Water enters a fire robot through its rear wall, and this part joins the hose coupling outside to the feed pipe inside. Measured from the wall's outer face, the wall is 4.76 mm thick with a 64 mm hole. Behind it the pipe's flange has a 60 mm bore from 5.6 to 20.6 mm deep and four M6 threads on an 84 mm circle, reached through 9 mm holes, while outside the coupling's back face stands 72 mm off, with a female G2 thread 22 mm long. The part passes 460 l/min of gritty water through a 50 mm clear way, holds 16 bar with the coupling capped, lives outdoors in mud and spray, and is needed 40 times a year.

With the coupling capped, 16 bar on the 60 mm seal pushes outward with 1.6 × π × 30² = 4.5 kN. The neck is turned from 6061-T6 tube, which is light and resists fresh water once anodised.

A 59.8 mm spigot reaches 19 mm inward into the pipe's bore. Its groove takes a 3 mm O-ring, so the oversize hole in the wall plays no part in the water seal. A 104 mm flange, 10 mm thick, takes four M6 screws at 1.1 kN each.

The 66 mm neck ends in a shoulder at 72 mm for the coupling to tighten against. A 5 mm relief lets the G2 thread run out, and the thread ends at 94 mm. This thread is parallel and the shoulder meets the coupling metal to metal, so by themselves they would leak at 16 bar. The coupling is therefore screwed on with anaerobic pipe sealant of a grade for 2 inch parallel threads, with its activator on the anodised thread, and the sealant cures before water is let in. The thread's metal carries the 4.5 kN, and the sealant only fills the gaps between the flanks. It also keeps the coupling from unscrewing when a hose is turned on or off. The thinnest wall, 2.6 mm under the O-ring groove, sees 1.6 × 25 / 2.6 = 15 MPa.

CAD program (CadQuery, mm):

```python
"""Inlet neck."""

import math
import cadquery as cq

CLEAR = {3: 3.4, 4: 4.5, 5: 5.5, 6: 6.6, 8: 9, 10: 11, 12: 13}
LEAD_IN = 0.5
PIPE_PCD = 84
WATER_D = 50
SEAL_BORE = 60


def contour(profile):
    """The corners (radius, z) of a turned piece; a third number chamfers that corner."""
    corners = []
    for k, (r, z, *size) in enumerate(profile):
        for r1, z1, *_ in (profile[k - 1], profile[(k + 1) % len(profile)]) if size else ():
            share = size[0] / math.hypot(r1 - r, z1 - z)
            corners.append((r + (r1 - r) * share, z + (z1 - z) * share))
        corners += [] if size else [(r, z)]
    return corners


def ring_groove(r, z0, z1, depth=2.3):
    """The groove of an O-ring in a shaft of radius r; the usual depth takes a 3 mm cord."""
    return [(r, z0), (r - depth, z0), (r - depth, z1), (r, z1)]


SPIGOT_R = SEAL_BORE / 2 - 0.1
G2 = 59.6
NECK_LONG = 72
INLET_NECK = [(WATER_D / 2, -19, LEAD_IN), (SPIGOT_R, -19, 1), *ring_groove(SPIGOT_R, -15, -11), (SPIGOT_R, 0), (52, 0, LEAD_IN), (52, 10, 1), (33, 10), (33, NECK_LONG, LEAD_IN), (28, NECK_LONG), (28, NECK_LONG + 5),
              (G2 / 2, NECK_LONG + 5), (G2 / 2, NECK_LONG + 22, 1.5), (WATER_D / 2, NECK_LONG + 22, LEAD_IN)]  # ISO 228 G2 for the Storz coupling, sealed with anaerobic pipe sealant


def make_inlet_neck():
    holes = cq.Workplane("XY").polarArray(PIPE_PCD / 2, 45, 360, 4).circle(CLEAR[6] / 2).extrude(10)
    return (
        cq.Workplane("XZ")
        .polyline(contour(INLET_NECK))
        .close()
        .revolve(360, (0, 0, 0), (0, 1, 0))
        .cut(holes)
    )


result = make_inlet_neck()
```
